Eight rocking gates in a drone's tube magazine share one axle, which must come out at the field edge with hand tools while the magazine stays assembled. It passes through nine foam dividers at 62 mm pitch with 6.2 mm holes and through the gates' 6.3 mm bores; the two 4 mm end plates have inner faces 568 mm apart, one with a countersunk 3.2 mm hole on the axis and the other with a 6.2 mm hole. A hood on four M5 bolts encloses both plates and stands 107 mm off them at the axle's height; it is taken off first. A lever lifts one gate at a time with 4.8 N against the gate's spring, which gives 150 N mm when open and leans on the magazine at an arm of 17 mm; dew and dust are normal, and 50 axles a year are wanted.

Strength hardly matters: the lever's 4.8 N and the spring's 150 / 17 = 8.8 N, even if both pushed the same way in the middle of a 50 mm gap, give 170 N mm, or about 8 MPa in a 6 mm bar. The 6 mm suits the bores and leaves 1.5 mm of metal round an M3 thread.

The axle is bright 6061-T6 bar, sawn to 572 mm. One end butts on the inside of the plate with the countersunk hole, where a single screw holds it. The other end fills the opposite plate's hole and finishes flush with its outer face.

Both ends are drilled and tapped M3, 10 mm deep. The second thread is the handle: with the hood off and the holding screw out, any M3 screw turned into the flush end draws the axle out through the 6.2 mm hole. There is no groove, head or shoulder to catch in the foam.

The holding screw has threadlocker, and a smooth bar would turn with it: a screwdriver in a slot across the flush end, which never enters the foam, holds the axle still. The slot is 1.2 mm wide and 1.5 mm deep, for a 1 x 5.5 mm blade, which fits the plate's 6.2 mm hole and bears on 1.25 mm of metal at each side of the thread. A 1 mm slot would take only a 0.8 x 4 mm blade, which bears on 0.5 mm.

The butting end leads when the axle goes back in, and a sharp sawn edge, with only 0.1 mm of room all round, could catch in the foam: a 0.5 mm chamfer narrows the tip to 5 mm and gives it 0.6 mm of room.

The model, in CadQuery:

```python
"""Gate rod. One screw holds it; by the thread in its other end it is drawn out through an end plate, and gates and springs come out of the magazine's mouth.

The rod lies along y with its own middle at the origin, which is 2 mm from the middle between the end plates, toward the flush end."""

import cadquery as cq

HALF = 284  # inner face of each end plate from the middle
PLATE_T = 4
GATE_ROD_D = 6
GATE_ROD_L = 2 * HALF + PLATE_T
GATE_ROD_TAP = 10
GATE_ROD_LEAD = 0.5  # chamfer of the butting end, which leads through the foam
GATE_ROD_SLOT = (1.2, 1.5)  # width and depth, for a screwdriver 1 x 5.5

rod = (
    cq.Workplane("XZ")
    .circle(GATE_ROD_D / 2)
    .extrude(GATE_ROD_L / 2, both=True)
    .faces("<Y")
    .edges()
    .chamfer(GATE_ROD_LEAD)
    .faces("<Y")
    .workplane()
    .hole(3, GATE_ROD_TAP)
    .faces(">Y")
    .workplane()
    .hole(3, GATE_ROD_TAP)
)

# slot in the flush end, which holds the rod while its screw is turned
slot = (
    cq.Workplane("XY")
    .box(2 * GATE_ROD_D, 2 * GATE_ROD_SLOT[1], GATE_ROD_SLOT[0])
    .translate((0, GATE_ROD_L / 2, 0))
)

result = rod.cut(slot)
```
